On the motor's side of a 4 t drive wheel, this piece joins the fixed hollow axle to the fork and carries the traction motor; 200 a year. Outward from the axle's end face, which has a 62 mm bore with a ball bearing 8.3 mm down it, eight M10 and four 8 mm pins on 86 mm: the fork's pocket floor lies at 12 mm, 218 mm wide, with a 160 mm saddle 9 mm thick behind it and eight M10 on 194 mm, every 30° over the top; the motor's face lies at 27 mm, with a 110 × 6 mm pilot and four M8 on 145 mm. A 35 mm shaft turns through the middle, with a 49.5 mm circlip 6.5 to 8.3 mm inside the axle; the hub's grease must stay in and water out, the load is 19.6 kN upward with up to 2,060 N m, and a fitter must reach screws and drain plugs 94 to 98 mm out on the wheel behind.

Three things must share one axis here: axle, fork and motor. All three seats are round, so I turn the piece from C45 and cut fork spigot, motor pilot and seal seat in one chucking.

A 62 mm spigot enters the axle, with an O-ring groove to seal the joint. A 216 mm flange, 12 mm thick, takes the fork's screws, and a 159.9 mm spigot carries the load into the saddle. The flange's rim tapers over 2.5 mm, so it finds the fork when the wheel is lifted in.

The axle screws sink until their heads lie below the motor's pilot. Pins take the torque: 2,060/0.043/4 = 12 kN each if this side carries it all, against about 21 kN in single shear for a heavy 8 mm spring pin.

A 52 mm seat holds a lip seal on the shaft, and a 51 mm bore behind it clears the circlip. One 18 mm hole below the axis reaches each screw and plug as the wheel is turned. The piece is blackened.

CAD program (FreeCAD, mm):

```python
"""Motor plate. z runs outward from the wheel's middle, so the axle's end face is z = 93; +y is up."""

import math
import FreeCAD as App
import Part
from FreeCAD import Vector

EDGE = 0.5
SLIP, WIDE_SLIP = 0.04, 0.1  # off a pilot's diameter, off a large one's
BEDDED = 0.03
CLEARANCE = {3: 3.4, 5: 5.5, 6: 6.6, 8: 9, 10: 11, 12: 13.5}
COUNTERBORE = {6: 11, 8: 15, 10: 18, 12: 20}
FORK_IN = 95
POCKET_DEPTH = 10
PLATE_BORE = 160
FLANGE_PCD, FLANGE_SCREWS, FLANGE_STEP = 194, 8, 30  # M10, over the axis and beside it
AXLE_END = 93
INPUT_BEARING, INPUT_SEAL = (40, 62, 12), (35, 52, 7)  # 61908, DIN 3760
AXLE_BORE = INPUT_BEARING[1] + BEDDED
AXLE_PCD = 86
AXLE_SCREWS = 8
SPRING_PIN = (8, 24, 1.5)
SPRING_PINS = 4
END_PLATE_D, END_PLATE_SEAT, END_SPIGOT, END_SINK = 216, FORK_IN + POCKET_DEPTH, 85, 101.5
RIM_RAMP = (9, 2.5)  # leads the wheel unit into the fork: off the diameter, length
MOTOR_FACE, MOTOR_RECESS, SEAL_SEAT, CIRCLIP_ROOM = 120, 113.5, 99, (51, 90)
DRAIN_R = 94
ACCESS_D = 18
SPIGOT_GROOVE_D = 58.8
SPIGOT_GROOVE_Z = 87
SPIGOT_GROOVE_W = 2.65
MOTOR_PILOT = 110
MOTOR_PCD = 145


def polar(r, angle):
    return (r * math.cos(math.radians(angle)), r * math.sin(math.radians(angle)))


def circle_of(pcd, count, start=0):
    return [polar(pcd / 2, start + 360 * k / count) for k in range(count)]


FLANGE_HOLES = [polar(FLANGE_PCD / 2, 90 + (k - (FLANGE_SCREWS - 1) / 2) * FLANGE_STEP) for k in range(FLANGE_SCREWS)]
AXLE_HOLES = circle_of(AXLE_PCD, AXLE_SCREWS, 22.5)
MOTOR_HOLES = circle_of(MOTOR_PCD, 4, 45)
AXLE_PINS = circle_of(AXLE_PCD, SPRING_PINS)
ACCESS_HOLES = [(0, -DRAIN_R)]  # to the drain plugs and the cover screws, as the wheel is turned


def stepped(start, *steps, lead=EDGE, bore=False):
    """A turned contour as (diameter, z) from start upward; each step is (diameter, z of its end). Outer corners are chamfered by lead."""
    way, points = -1 if bore else 1, []
    for k, (d, end) in enumerate(steps):
        first = k == 0 or way * (d - steps[k - 1][0]) > 2 * lead
        last = k == len(steps) - 1 or way * (d - steps[k + 1][0]) > 2 * lead
        points += [(d - 2 * way * lead, start), (d, start + lead)] if first else [(d, start)]
        points += [(d, end - lead), (d - 2 * way * lead, end)] if last else [(d, end)]
        start = end
    return points


def ramped(contour, ramp):
    """That contour with a shallow lead-in in place of the chamfer at its end."""
    d, z = contour[-2][0], contour[-1][1]
    off, length = ramp
    return [*contour[:-2], (d, z - length), (d - off, z)]


def turned(contour):
    """The closed contour of (diameter, z), revolved about the z axis."""
    points = [Vector(d / 2, 0, z) for d, z in contour]
    profile = Part.Face(Part.makePolygon(points + points[:1]))
    return profile.revolve(Vector(0, 0, 0), Vector(0, 0, 1), 360)


def tube(bore, d, start, end):
    return turned([(d, start), (d, end), (bore, end), (bore, start)])


def bored(places, z, contour):
    """Holes that enter at z and run down; contour is (diameter, depth) from the mouth inward."""
    tool = turned([(0, 0), *[(d, -depth) for d, depth in contour], (0, -contour[-1][1])])
    return [tool.translated(Vector(x, y, z)) for x, y in places]


def plain(d, depth):
    return [(d, 0), (d, depth)]


def sunk(size, sink, depth):
    return [(COUNTERBORE[size], 0), (COUNTERBORE[size], sink), (CLEARANCE[size], sink), (CLEARANCE[size], depth)]


def end_plate_outside(bore, seat, face):
    return [*ramped(stepped(END_SPIGOT, (bore - SLIP, AXLE_END), (END_PLATE_D, seat)), RIM_RAMP), (PLATE_BORE - WIDE_SLIP, seat), *stepped(seat, (PLATE_BORE - WIDE_SLIP, face))[2:]]


MOTOR_PLATE_OUTSIDE = end_plate_outside(AXLE_BORE, END_PLATE_SEAT, MOTOR_FACE)
MOTOR_PLATE_BORE = stepped(END_SPIGOT, CIRCLIP_ROOM, (INPUT_SEAL[1] - 4, SEAL_SEAT), (INPUT_SEAL[1], MOTOR_RECESS), (MOTOR_PILOT, MOTOR_FACE), bore=True)
seat = END_PLATE_SEAT
face = MOTOR_FACE

plate = turned(MOTOR_PLATE_OUTSIDE + MOTOR_PLATE_BORE[::-1])
plate = plate.cut(bored(AXLE_HOLES, face, sunk(10, face - END_SINK, face - AXLE_END)))
plate = plate.cut(bored(AXLE_PINS, face, plain(SPRING_PIN[0], face - AXLE_END)))
plate = plate.cut(bored(FLANGE_HOLES, seat, plain(10, seat - AXLE_END)))
plate = plate.cut(bored(ACCESS_HOLES, seat, plain(ACCESS_D, seat - AXLE_END)))
plate = plate.cut(bored(MOTOR_HOLES, face, plain(8, face - AXLE_END)))
plate = plate.cut(tube(SPIGOT_GROOVE_D, AXLE_BORE, SPIGOT_GROOVE_Z, SPIGOT_GROOVE_Z + SPIGOT_GROOVE_W))

result = plate
Part.show(result)
```
